- The part of a mower's emergency stop that the hand hits: found at a glance, pressed from any side.
- Datum: floor of the button's well, on its axis, z up.
- Well: 46 mm across; the housing's top face lies at z 9.
- Guide tube: 13.4 mm outside, top at z 7.8, bore 7.4 mm at z −13 and wider above. An O-ring 7 × 1.5 sits just below the bore in a 9.8 mm recess, and the cap goes in through it.
- Spring round the tube, 17 mm outside, 11.3 mm long at rest: 8 N, and 10.5 N pressed.
- Below: a magnet carrier meets the cap at z −17 in a socket 7.3 mm across and 2 mm deep, fixed by a 3.5 mm screw from below. The carrier slides in the O-ring's recess, which runs on down to the tube's end at z −30.
- Travel: 3.5 mm.
- Load: the mower upside down on it, 70 N.
- Rain and grit fall into the well, which drains through a chute 6 to 6.5 mm wide at its front. 15,000 a year.

A cap of 44 mm almost fills the well and stands nearly 5 mm above the housing, so a flat hand finds it. I mould cap and stem as one piece in red PC-ABS, which is tough enough for blows. It must be a UV-stabilised grade, as plain PC-ABS turns brittle in the sun. The underside lies at z 11.3 and lands on the guide tube after 3.5 mm, so the tube takes a blow or the mower's 70 N, not the magnets. The skirt then still clears the well's floor by 3 mm, which leaves room for grit and water.

The long stem and the carrier are together guided over 38 mm, which keeps a push on the rim from jamming the cap. The stem is 7.1 mm near its end and thickens slightly upward for draft. A square end would cut the O-ring, whose opening in its recess is 6.8 mm. So the last 1.5 mm taper at 15° to 6.3 mm, with rounded edges, and the tip enters freely.

A cored hole up the stem takes the carrier's screw. The mould parts at the skirt's foot, with no slides.

The part in FreeCAD (millimetres):

```python
"""Stop cap. Here z 0 lies 57 mm below the floor of the button's well."""

import FreeCAD as App
import Part
from FreeCAD import Vector
from math import cos, radians, tan

DRAFT = tan(radians(0.7))
PILOT = 2.9
STOP_R = 22
STOP_Z = 70.5
STOP_FOOT_Z = 63.5
STOP_UNDER_Z = 68.3
STOP_STEM = 7.2
STOP_TIP = 40
STOP_LEAD_IN = 1.5
STOP_LEAD_ANGLE = 15


def profile(*corners):
    """A half section (r, z[, radius]), to be revolved about z. The last corner is sharp."""
    points = [Vector(c[0], 0, c[1]) for c in corners]
    edges, last = [], points[-1]
    for k, (point, corner) in enumerate(zip(points, corners)):
        if len(corner) == 3:
            radius = corner[2]
            a = (point - points[k - 1]).normalize()
            b = (points[(k + 1) % len(points)] - point).normalize()
            half = a.getAngle(b) / 2
            start = point - a * (radius * tan(half))
            end = point + b * (radius * tan(half))
            middle = point + (b - a).normalize() * (radius * (1 / cos(half) - 1))
            edges.append(Part.LineSegment(last, start).toShape())
            edges.append(Part.Arc(start, middle, end).toShape())
            last = end
        else:
            edges.append(Part.LineSegment(last, point).toShape())
            last = point
    return Part.Face(Part.Wire(edges))


def make_stop_cap():
    shoulder, root = STOP_TIP + STOP_LEAD_IN, STOP_UNDER_Z
    shoulder_r, root_r = ((STOP_STEM - 0.1) / 2 + (z - STOP_TIP) * tan(radians(0.6)) for z in (shoulder, root))
    tip_r = shoulder_r - STOP_LEAD_IN * tan(radians(STOP_LEAD_ANGLE))
    # the pilot is PILOT across 1 mm below the tip
    mouth_r, floor_r = (PILOT / 2 - (z - (STOP_TIP - 1)) * DRAFT for z in (STOP_TIP, STOP_UNDER_Z))
    section = profile(
        (0, STOP_Z + 0.3),
        (STOP_R - 0.1, STOP_Z - 0.2, 2.5),
        (STOP_R, STOP_FOOT_Z),
        (STOP_R - 1.9, STOP_FOOT_Z),
        (STOP_R - 2, STOP_UNDER_Z, 0.8),
        # stem, with a rounded lead-in for the O-ring
        (root_r, root),
        (shoulder_r, shoulder, 2),
        (tip_r, STOP_TIP, 0.3),
        # the cored hole for a thread-forming screw
        (mouth_r, STOP_TIP),
        (floor_r, STOP_UNDER_Z),
        (0, STOP_UNDER_Z),
    )
    return section.revolve(Vector(0, 0, 0), Vector(0, 0, 1), 360)


result = make_stop_cap()
Part.show(result)
```
